- Shuts a terminal box's supply entry during transport and storage, until a cable gland takes its place.
- Where the cable runs in a fixed duct, the same piece should serve as its grommet. The cable is 33 across.
- Hole: 50.5 across, in a wall 3 thick with parallel faces.
- Outside, the hole lies in a round recess 61.6 across and about 4.5 deep.
- Pushed in and pulled out by hand, from outside.
- Coolant mist, oil, and air at 40 °C.

It must stretch, seal and stand oil, so it is moulded in NBR, in one piece with no separate fastener.

A lip 61 across lies in the recess and is 1.5 thick, so it stays below the surface. The waist is 51.5, half a millimetre a side over the hole, and makes the seal. Its 2.5 mm wall is free on the inside, so the hole draws it in by 2% round and does not squeeze it through. With 4 N/mm² for the stiffness of soft NBR, it presses on the hole with 4 x 0.02 x 2.5 / 25 = 0.008 N/mm², and more beside the web: a light seal, for mist without pressure and no more. It is 4 long, enough for the 3 mm wall with a little to spare. Behind it a barb stands out 1.2 more and tapers to the tip, so it goes in by thumb and holds. The barb's inside is hollow, so it can fold inward on the way, and the rubber strips off the mould's core.

The web is 2 thick. A ring between 30 and 32 across is scored 0.5 deep, with four lines across the face. Cut out along the ring, the hole stretches a little over the 33 mm cable and grips it.

A tab is moulded on the middle of the web's outside, 20 wide, 3 thick and 15 high, to pull the blank out by. Without it a hand finds no hold from outside: the lip lies 3 mm below the surface with 0.3 mm round it, and the face is flat. The tab stands 12 mm out of the recess, and inside the ring, so it goes with the piece that is cut out for a cable. To come out, the barb has to draw in by the 1.7 mm a side that it stands over the hole. With its section of 8 mm², that takes 2π x 4 x 1.7 / 25 x 8 = 14 N all round. Three times that, for friction and the barb's square back, is about 40 N, a pull for finger and thumb. Under the scored ring the web is still 1.5 thick and 97 round, and bears that pull with 0.3 N/mm².

The model, in CadQuery:

```python
"""Entry blank. Shuts the entry until the supply's gland is fitted; cut out at its ring, it is the grommet for a cable in a fixed duct. z = 0 lies in the hole's step."""

import cadquery as cq

ENTRY_D = 62
ENTRY_THREAD, ENTRY_PLAY, SUPPLY_CABLE_D = 50, 0.5, 33  # for the supply cable's M50 x 1.5 gland, which takes the blank's place
ENTRY_HOLE = ENTRY_THREAD + ENTRY_PLAY
TAB_WIDTH, TAB_THICK, TAB_HEIGHT = 20, 3, 15  # stands 12 out of the recess, to pull the blank out by

lip, waist = ENTRY_D / 2 - 0.5, ENTRY_HOLE / 2 + 0.5  # half a millimetre a side over the hole
part = (
    cq.Workplane("XZ")
    .polyline([(0, 1.5), (lip, 1.5), (lip, 0), (waist, 0), (waist, -4), (waist + 1.2, -4), (waist - 1, -7), (waist - 2.5, -7), (waist - 2.5, -0.5), (0, -0.5)])
    .close()
    .revolve(360, (0, 0), (0, 1))
)

top = cq.Workplane("XY", origin=(0, 0, 1.5))
scores = top.circle(SUPPLY_CABLE_D / 2 - 0.5).circle(SUPPLY_CABLE_D / 2 - 1.5).extrude(-0.5)
for angle in range(0, 180, 45):
    line = top.rect(2 * waist - 4, 1).extrude(-0.5)
    scores = scores.union(line.rotate((0, 0, 0), (0, 0, 1), angle))
part = part.cut(scores)

# The tab starts inside the web, so that it fills the scored lines under it
tab = cq.Workplane("XY").rect(TAB_WIDTH, TAB_THICK).extrude(1.5 + TAB_HEIGHT)

result = part.union(tab)
```
